One poppet is to serve two helium valves in each machine, a bypass and a safety valve. That makes 600 a year.

Heights are from the seat's sealing land, 4.7 to 5.3 mm in diameter. A cone widens from it to 7.3 mm at a flat shoulder, 10 mm across and 1 mm lower. The poppet carries a rubber disc, 8.5 x 1.5 mm. The land should sink 0.2 mm into it before metal meets metal.

Both valves guide it in a 12 mm bore, closed behind it; gas leaves sideways near the seat. In the bypass it leaves by a 10 mm gallery, which crosses the bore and opens one side of it from 1 to 11 mm. Lift must end at 2 mm. In the bypass a flat plug lies at 27.5 mm; in the safety valve the bore narrows to 10.5 mm at 14 mm.

Springs are 10 mm outside and at least 7.2 mm inside. They press with 31 and 45 N on shims 10 mm across with a 7 mm hole, whose underside lies at 12 mm.

The poppet must seal on rubber but stop on metal. The disc sits in an undercut 8.5 mm across, behind a lip that opens to 7.5 mm and keeps it from being blown out. The lip's face lies 0.8 mm ahead of the rubber. It lands on the seat's shoulder, 1 mm below the land, so the rubber sinks 0.2 mm and no more.

Each valve stops it in its own way. In the safety valve the guide's back, at 12 mm, meets the step at 14 mm. In the bypass the 6.8 mm stem, which ends at 25.5 mm, meets the plug at 27.5 mm. The stem also centres shims and spring, and the safety valve sets its diameter. The shims have 0.1 mm of play a side on the stem, and the guide 0.1 mm in its bore. That is 0.2 mm in all, where the 10.5 mm bore leaves the shims 0.25 mm. On a 6.5 mm stem it would be 0.35 mm: the upper of two 0.3 mm shims could catch the step by 0.1 mm and end the lift at 1.4 mm. The springs, at least 7.2 mm inside, still pass over 6.8 mm.

The nose is 10 mm across and leaves 35 mm² round it for the gas, twice the seat's bore. The guide is 11.8 mm across its corners and 5 mm long. Its six flats, 10.5 mm apart, let gas escape from the closed space behind. In the bypass the gallery leaves the guide a full ring of bore only from 11 mm on. The open poppet's nose can lean 1 mm toward the gallery, but the lip has 1.1 mm round the land and slides home on the cone.

It is turned from 12 mm round bar of brass C360, and the flats are milled on the same lathe.

CAD program (OpenSCAD, mm):

```openscad
// Relief poppet. Its rim lands on the seat's shoulder, so that the land sinks no further
// into the disc; a lip keeps the disc. Gas passes its hexagon.

$fn = 96;

PLAY = 0.2;
EDGE = 0.3;
CHAMFER = 0.5;
CAVITY = 38;
CAVITY_D = 12;
PLUG_L = 12;
RING_T = 1.5;
SEAT_LIP = 1;
RELIEF_POPPET_L = 12;
RELIEF_HEX = 10.5;
RELIEF_LIFT = 2;
RELIEF_NOSE_D = 10;
RELIEF_NOSE_L = 7;
RELIEF_STEM_D = 6.8;  // keeps the shims clear of the safety valve's step
RELIEF_SPRING_L = CAVITY + RING_T - PLUG_L - RELIEF_POPPET_L;
SEAT_DISC_D = 8.5;
SEAT_DISC_T = 1.5;
SEAT_SINK = 0.2;
DISC_LIP_D = 7.5;

eps = 0.01;

nose = RELIEF_NOSE_D / 2;
guide = (CAVITY_D - PLAY) / 2;
stem = RELIEF_STEM_D / 2;
end = RELIEF_POPPET_L + RELIEF_SPRING_L - RELIEF_LIFT;

module rod(d, z0, z1) {
    translate([0, 0, z0])
        cylinder(d = d, h = z1 - z0);
}

// A hexagonal bar, with its corners on x.
module hexagon(across, z0, z1) {
    translate([0, 0, z0])
        cylinder(r = across / 2 / cos(30), h = z1 - z0, $fn = 6);
}

module body() {
    rotate_extrude()
        polygon([
            [0, -SEAT_LIP],
            [nose - EDGE, -SEAT_LIP],
            [nose, -SEAT_LIP + EDGE],
            [nose, RELIEF_NOSE_L],
            [guide - EDGE, RELIEF_NOSE_L],
            [guide, RELIEF_NOSE_L + EDGE],
            [guide, RELIEF_POPPET_L - EDGE],
            [guide - EDGE, RELIEF_POPPET_L],
            [stem, RELIEF_POPPET_L],
            [stem, end - CHAMFER],
            [stem - CHAMFER, end],
            [0, end]
        ]);
}

module poppet() {
    difference() {
        // Only the guide is wider than the hexagon.
        intersection() {
            body();
            hexagon(RELIEF_HEX, -SEAT_LIP - 1, end + 1);
        }
        rod(DISC_LIP_D, -SEAT_LIP - eps, 0);
        rod(SEAT_DISC_D, -SEAT_SINK, SEAT_DISC_T - SEAT_SINK);
    }
}

poppet();
```
